One side of an outdoor drone dock is closed by a removable white panel. One person should be able to take it off from outside.

Datum: the window's middle, u toward the front.
- Window: 1,612 x 712 mm, corners clipped by 82 mm, with an inner ledge 30 mm wide.
- M5 threads in the ledge, each with a 12 mm collar 4 mm high that stops the panel: u 0, ±250, ±500 at v ±343; u ±793 at v 122 and -118; u ±756 at v ±306.
- A foam gasket, 6 mm free, lies inside this row.
- Stop button for a 22 mm hole at u 750, v -60. M20 pressure vent at u 690, v -295.
- Mains wiring is near: an M5 earth connection at u -700, v 150, inside.
- Sun can make the panel 40 K warmer than the frame.

60 a year.

A flat sheet is enough, since the ledge and 18 screws hold its edge all round. In 2 mm 5052 it weighs about 6 kg, an easy lift; 1.5 mm steel would be twice that. It is laser-cut in one go, with no folds, and powder coated white. Straight from the laser its edges would be sharp and could cut the hands that lift it off, so the outline is broken by 0.3 mm on both faces before coating.

The outline leaves 2 mm to the window all round. In the sun the panel grows 1,608 x 0.000023 x 40 = 1.5 mm, or 0.75 mm at each end. Its screw holes are 7.5 mm for M5, which gives 1.25 mm each way, so it can grow and still take some error in the threads.

The collars stop the sheet at 4 mm, so the gasket is squeezed by a third however hard the screws are turned.

The button gets a 22.5 mm hole and the vent 20.5 mm. A 5 mm hole, reamed before coating, takes a pressed-in earth stud, so the earth connection adds no screw head outside. The stud goes in before coating too, and its thread and a 14 mm circle of sheet round it are masked inside: powder insulates, and the earth terminal must lie on bare metal.

The part in build123d (millimetres):

```python
"""Left panel."""

import math
from build123d import *

SKIN = 2  # aluminium sheet of rails, posts, panels and leaves
EDGE_BREAK = 0.3  # on cut edges that a hand can meet
END_WINDOW = (517, 635, 423)  # half width, height of the middle, half height
SIDE_WINDOW = (806, 630, 356)
CLIP = 82  # clipped corners of the windows
PANEL_GAP = 2
STUD_INSET = 13
PANEL_HOLE = 7.5  # lets a panel float round its screws
EARTH_STUD_AT = (700, 780)  # from the window's middle toward the rear, and height above the ground
SIDE_STUD_Y = (-500, -250, 0, 250, 500)
POST_STUD_Z = 120
POST_JOINT = 4
CORNER_POST_Z = SIDE_WINDOW[1] + POST_JOINT / 2
KEY_AT, GLAND_AT = (750, 570), (690, 335)  # stop button and vent: from the window's middle toward the front, and height above the ground
BUTTON_HOLE, GLAND_HOLE = 22.5, 20.5
REAR_EARTH_AT = (440, 480)
Z = Vector(0, 0, 1)
BOTH = (1, -1)
ON = (Align.CENTER, Align.CENTER, Align.MIN)


def pins(points, d, length, way=Z, mode=Mode.ADD):
    """Round bosses that stand on the points."""
    with Locations(*[Plane(Vector(p), z_dir=way) for p in points]):
        Cylinder(d / 2, length, align=ON, mode=mode)


def holes(points, d, depth, face=Z):
    """Holes from points on a face that looks toward `face`."""
    pins(points, d, depth, -face, Mode.SUBTRACT)


def octagon(half_w, half_h, clip, inset=0):
    """A rectangle with clipped corners, drawn in by `inset` all round."""
    with BuildSketch() as outline:
        Rectangle(2 * (half_w - inset), 2 * (half_h - inset))
        chamfer(outline.vertices(), clip - inset * (2 - math.sqrt(2)))
    return outline.sketch


def window_studs(window, along_rails):
    """Panel screws about the window's middle: on the rails, the posts and the caps."""
    half_w, middle, half_h = window
    corner = CLIP / 2 + round(STUD_INSET / math.sqrt(2))
    rails = [(u, s * (half_h - STUD_INSET)) for s in BOTH for u in along_rails]
    posts = [(i * (half_w - STUD_INSET), CORNER_POST_Z + j * POST_STUD_Z - middle) for i in BOTH for j in BOTH]
    return rails + posts + [(i * (half_w - corner), j * (half_h - corner)) for i in BOTH for j in BOTH]


SIDE_STUDS = window_studs(SIDE_WINDOW, SIDE_STUD_Y)


def window_sheet(window, inset, t):
    with BuildPart() as sheet:
        extrude(octagon(window[0], window[2], CLIP, inset), amount=t)
    return sheet.part


def side_fittings(z):
    return [[(y, height - SIDE_WINDOW[1], z)] for y, height in (KEY_AT, GLAND_AT)]


def on_panel(window, side, at_):
    return side * at_[0], at_[1] - window[1]


EARTH_STUDS = {"Right panel": on_panel(SIDE_WINDOW, 1, EARTH_STUD_AT), "Left panel": on_panel(SIDE_WINDOW, -1, EARTH_STUD_AT), "Rear panel": on_panel(END_WINDOW, -1, REAR_EARTH_AT)}
name = "Left panel"
window = SIDE_WINDOW
studs = SIDE_STUDS

with BuildPart() as sheet:
    add(window_sheet(window, PANEL_GAP, SKIN))
    chamfer(sheet.edges().group_by(Axis.Z)[0] + sheet.edges().group_by(Axis.Z)[-1], EDGE_BREAK)  # the outline, on both faces
    holes([(u, v, SKIN) for u, v in studs], PANEL_HOLE, SKIN)
    if name in EARTH_STUDS:
        holes([(*EARTH_STUDS[name], SKIN)], 5, SKIN)
    for point, bore in zip(side_fittings(SKIN), (BUTTON_HOLE, GLAND_HOLE)) if window is SIDE_WINDOW else ():
        holes(point, bore, SKIN)

result = sheet.part
```
